A circuit board sits on top of a plastic block frame in a toy robot, held at four points by this part.

- Frame: 7.8 mm thick, 4.9 mm through holes with counterbores 6.2 mm wide and 0.8 mm deep at both faces.
- Board: 1.6 mm thick, plain 4.9 mm holes in line with the frame's. Its underside must lie 0.9 mm above the frame, because a battery case stands 0.5 mm proud there.
- A plug-in card is pulled upward out of the board with up to 50 N. It stands nearer to two of the points, which take about 16 N each.
- The board goes on and comes off by hand, without tools.
- Components stand close by, so little may rise above the board.

The two sides of the joint differ: a full block below, 1.6 mm of board above. The lower end is 7.9 mm long and snaps through the frame. The upper one is only 3.2 mm. A 6.0 mm collar between them sits half in the frame's counterbore, and its upper half carries the board. The upper half is 0.8 mm high, the lower one 0.9 mm, which is 0.1 mm more than the counterbore's depth: pressed home, the collar holds the board 0.9 mm above the frame, 0.4 mm clear of the battery case. With a lower half of 0.8 mm the board would lie 0.1 mm too low. Above the board only a 0.8 mm lip shows.

So short an end can't spring over its own length. Its slot therefore runs 6.5 mm down, through the collar and into the lower end. The lower slot is turned by 90 degrees, so the two cross and both keep their full length.

The lips are 5.4 mm across the slots, in 4.9 mm holes. I expect about 22 N to pull one out, against the 16 N asked; that needs a test. Acetal, injection moulded, gives the spring.

CAD program (build123d, mm):

```python
"""Board pin. Its short end snaps through the driver board. The slots cross, so that both have their full length"""

from math import radians, tan
from build123d import *

U = 8
CBORE_H = 0.8
DRAFT = 0.55  # degrees: the bore and the slots widen toward the tips
LEAN = tan(radians(DRAFT))
PIN_D, PIN_L, PIN_BORE, COLLAR_D = 4.85, 7.9, 2.85, 6.0
COLLAR_LOW = 0.9  # the collar's lower half stands 0.1 mm out of the counterbore, so that the board lies 0.9 mm above the frame
GRIP_D = 4.98
GRIP_L = 2.6
LIP_D, LIP_H, LIP_RAMP, LIP_LEAD = 5.4, 0.8, 0.25, 0.45  # a pin goes in and comes out with about 22 N
SLOT_W = 1.1
SLOT_L = 6.5
BOARD_T = 1.6
UP = (Align.CENTER, Align.CENTER, Align.MIN)


def ovals(*rows):
    """A solid along Z through (z, size along X, size along Y) ovals."""
    with BuildPart() as p:
        for z, short, long in rows:
            with BuildSketch(Plane.XY.offset(z)):
                Ellipse(long / 2, short / 2, rotation=90)
        loft(ruled=True)
    return p.part


def pin_end(tip, collar=CBORE_H):
    """One end of a friction pin, along +Z from where the halves of its collar meet. Grip and lip are oval: they stand out only the way that the slot closes."""
    lip = tip - LIP_H
    grip = max(lip - GRIP_L, CBORE_H + 1)
    with BuildPart() as p:
        Cylinder(COLLAR_D / 2, collar, align=UP)
        Cylinder(PIN_D / 2, grip - 0.7, align=UP)
        add(ovals((grip - 0.7, PIN_D, PIN_D), (grip, PIN_D, GRIP_D), (lip, PIN_D, GRIP_D),
                  (lip + LIP_RAMP, PIN_D, LIP_D), (tip - LIP_LEAD, PIN_D, LIP_D), (tip, PIN_D - 0.2, PIN_D - 0.1)))
        Cone(PIN_BORE / 2, PIN_BORE / 2 + tip * LEAN, tip, align=UP, mode=Mode.SUBTRACT)
    return p.part


def slot_corners(tip):
    """Half width and height of a pin's slot at its round root and just past the tip, toward which it widens."""
    return (SLOT_W / 2, tip - SLOT_L + SLOT_W / 2), (SLOT_W / 2 + SLOT_L * LEAN, tip + 0.1)


def pin_slot(tip):
    """The slot that lets a pin's lip close."""
    flank = slot_corners(tip)
    with BuildPart() as p:
        with BuildSketch(Plane.YZ):
            Polygon(*flank, *[(-y, z) for y, z in reversed(flank)], align=None)
            with Locations((0, flank[0][1])):
                Circle(SLOT_W / 2)
        extrude(amount=U / 2, both=True)
    return p.part


tip = CBORE_H + BOARD_T + LIP_H
twist = 90

with BuildPart() as p:
    add(pin_end(tip))
    add(pin_end(PIN_L, COLLAR_LOW), rotation=(180, 0, twist))
    add(pin_slot(tip), mode=Mode.SUBTRACT)
    add(pin_slot(PIN_L), rotation=(180, 0, twist), mode=Mode.SUBTRACT)

result = p.part
```
